The foot end of a couch's lift deck rests on two rollers of a scissor mechanism, one on each side. Each needs a track under the deck (800 a year). The datum is the roller's axis; sideways, zero is the track's inner face.

- The deck's flat underside is 35 mm above the axis.
- The roller has a diameter of 47 mm, occupies 3 to 17 mm sideways, and travels 254 mm.
- A bronze flange of 64 mm diameter turns with the roller. Its inner face is at 20.1 mm and guides the axle against the track.
- A moving link passes 1.6 mm inside the inner face.
- Below, the heads of the scissor's pivot screws come within 62 mm of the axis when the lift is down. They lie in the track's own plane.
- With the patient far out and to one side, the deck's foot end lifts: 4 kN upward on one track. Drawn back, it presses down.
- The track must stop the lift at the top.

Because the deck can lift as well as press, an open rail won't do. The roller runs in a closed slot, 47.4 mm high, so it has 0.4 mm of play and is held both ways.

The part is S355 plate, 20 mm thick, so the bronze flange runs 0.1 mm off its face. Rolled plate can be over half a millimetre off its thickness, too much for that gap. So the part is thermally cut from 25 mm plate, both faces are milled to 20 mm, and the slot is finished to size. The slot runs 3 mm past each end of the travel; one end stops the lift.

Uplift loads the lower lip. It is 26.3 mm deep over a slot 308 mm long. Taken as simply supported with 4 kN in the middle: 308 N m / 2,306 mm³ = 134 MPa, well under the yield of 345 at this thickness.

The body is 338 mm long, with a foot at each end, 24 long and 20 high. Each foot has an M10 thread right through, 362 mm apart, for screws from above the deck. Without these threads nothing would hold the track to the deck. They lie midway through the thickness and 12 mm from the part's ends. The program draws them at their full 10 mm; they are drilled 8.5 mm and tapped. Nothing sticks out toward the link.

CAD program (OpenSCAD, mm):

```openscad
/*
Upper track, drawn upside down: the side that meets the deck is at y = -35.

The origin is on the roller's axis in the middle of its travel; z = 0 is the inner face.
*/

$fn = 96;

PEDESTAL_Z = 98;
PEDESTAL_T = 15;
LIFT_DECK_Z = 682;
TOP_Z = 988;
TOP_LOW = 650;
TOP_HIGH = 1750;
LINK_L = 900;
PIVOT_Y = -755;
PIVOT_HIGH = 35;
LIFT_TRACK_T = 20;
PIVOT_Z = PEDESTAL_Z + PEDESTAL_T + PIVOT_HIGH;
STAGE_RISE = (LIFT_DECK_Z - PIVOT_HIGH - PIVOT_Z) / 2;

ROLLER_Y = [for (top = [TOP_LOW, TOP_HIGH])
    PIVOT_Y - sqrt(pow(LINK_L, 2) - pow(STAGE_RISE + (top - TOP_Z) / 2, 2))];
TRACK_HALF = round((ROLLER_Y[1] - ROLLER_Y[0]) / 2 + 42);

eps = 0.01;

// An outline from its right half, listed from the bottom up.
function mirrored(half) = concat(
    half,
    [for (i = [len(half) - 1 : -1 : 0]) [-half[i][0], half[i][1]]]
);

function footed(half, top = 36) = mirrored([
    [half + 24, -PIVOT_HIGH],
    [half + 24, 20 - PIVOT_HIGH],
    [half, 20 - PIVOT_HIGH],
    [half, top - 14],
    [half - 12, top]
]);

module slot(separation, height) {
    hull()
        for (x = [-separation / 2, separation / 2])
            translate([x, 0]) circle(d = height);
}

difference() {
    linear_extrude(height = LIFT_TRACK_T)
        difference() {
            polygon(footed(TRACK_HALF, 50));
            slot(ROLLER_Y[1] - ROLLER_Y[0] + 6, 47.4);
        }

    // an M10 thread right through each foot, drawn at its full 10 mm
    for (x = [-TRACK_HALF - 12, TRACK_HALF + 12])
        translate([x, -PIVOT_HIGH - eps, LIFT_TRACK_T / 2])
            rotate([-90, 0, 0])
                cylinder(d = 10, h = 20 + 2 * eps);
}
```
